Inside the rubber-covered disc of a 4-inch butterfly valve is a stiff core that two stems carry and turn through 90 degrees. The rubber, moulded on later, is 3 mm thick at the rim and over the hub ends and 2.5 mm elsewhere; the finished disc measures 97 mm across and 93 mm over the hubs. From the disc's centre, the upper stem reaches in to 15 mm: 13.85 mm square as far as 38.5 mm, then 17.94 mm round, with the square's flats parallel to the disc. The lower stem, 17.94 mm round, reaches in to 22 mm. Water at 20.7 bar loads the shut disc with 15 kN; the stem turns it with 70 N·m, or 230 N·m if it jams. Open in a 96 mm seat, the disc must let a 30 mm ball pass on either side. The works makes 4,000 a year.

The ball decides the form. A hub straight through the disc would fill the middle of the waterway, so the two hubs stop short of each other and only a web joins them. The web is 15 mm thick at the centre and thins to about 6 mm at the rim. With its rubber it is 20 mm thick, and a 35 mm ball passes.

Ductile iron, sand cast flat with the parting in the web's plane, suits this shape. The driven hub is 32 mm across, leaving 7 mm round the stem; the pivot hub is 28 mm, leaving 5 mm.

The upper socket starts as an 18 mm reamed bore, 5.5 mm deep, that centres the stem. Below it a 14 mm square is broached to 14 mm from the centre, with a drilled space 4 mm deeper for the chips. The lower socket is a plain 18 mm hole, 21.5 mm deep. Both hub ends are faced so that the rubber mould can close on them.

The part in OpenSCAD (millimetres):

```openscad
// Disc core.

$fn = 96;
eps = 0.01;

SEAT_D = 96;
SEAT_FLATS = 92;
SQUEEZE = 0.5;
RIM_RUBBER = 3;
DISC_R = SEAT_D / 2 + SQUEEZE;
WEB_T = 15;
WEB_EDGE = 5;
DRIVE_HUB_D = 32;
PIVOT_HUB_D = 28;
DRIVE_NOSE = 3;
PIVOT_NOSE = 8;
HUB_TOP = SEAT_FLATS / 2 + SQUEEZE - RIM_RUBBER;
STEM_D = 18;
SQUARE = 14;
// sockets, from the disc's centre
SQUARE_FROM = 38;
SQUARE_TO = 14;
CHIP_ROOM = 4;
PIVOT_TO = 22;

// A solid of revolution about z from [radius, z] corners.
module turned(points) {
    rotate_extrude() polygon(points);
}

// A blind hole from z = 0 downward, with the drill's point.
module drilled(d, depth, point = 140) {
    turned([
        [0, eps],
        [0, -depth - d / 2 / tan(point / 2)],
        [d / 2, -depth],
        [d / 2, eps]
    ]);
}

// A ball about the y axis, with its full radius at the equator.
module ball(r) {
    rotate([90, 0, 0])
        rotate_extrude()
            intersection() {
                circle(r);
                translate([0, -r]) square([r, 2 * r]);
            }
}

// A lens across y with a hub toward each stem, all within a ball that is flat at both hubs.
module disc_form() {
    mid = WEB_T / 2;
    edge = WEB_EDGE / 2;
    crown = PIVOT_HUB_D / 2;

    intersection() {
        union() {
            rotate([90, 0, 0])
                turned([
                    [0, -mid],
                    [crown, -mid],
                    [SEAT_D / 2 + 1, -edge],
                    [SEAT_D / 2 + 1, edge],
                    [crown, mid],
                    [0, mid]
                ], $fn = 192);

            for (hub = [[0, DRIVE_HUB_D, DRIVE_NOSE], [180, PIVOT_HUB_D, PIVOT_NOSE]]) {
                turn = hub[0];
                d = hub[1];
                nose = hub[2];
                rotate([turn, 0, 0])
                    turned([
                        [0, nose],
                        [4, nose],
                        [d / 2, nose + 12],
                        [d / 2, SEAT_D],
                        [0, SEAT_D]
                    ]);
            }
        }
        ball(DISC_R - RIM_RUBBER, $fn = 192);
        cube([2 * SEAT_D, SEAT_D, 2 * HUB_TOP], center = true);
    }
}

module square_socket() {
    translate([-SQUARE / 2, -SQUARE / 2, SQUARE_TO])
        cube([SQUARE, SQUARE, HUB_TOP - SQUARE_TO + eps]);
}

module pivot_socket() {
    translate([0, 0, -HUB_TOP])
        rotate([180, 0, 0])
            drilled(STEM_D, HUB_TOP - PIVOT_TO, 118);
}

difference() {
    disc_form();
    translate([0, 0, HUB_TOP]) {
        drilled(STEM_D, HUB_TOP - SQUARE_FROM, 118);
        drilled(SQUARE + 0.5, HUB_TOP - SQUARE_TO + CHIP_ROOM, 118);
    }
    square_socket();
    pivot_socket();
}
```
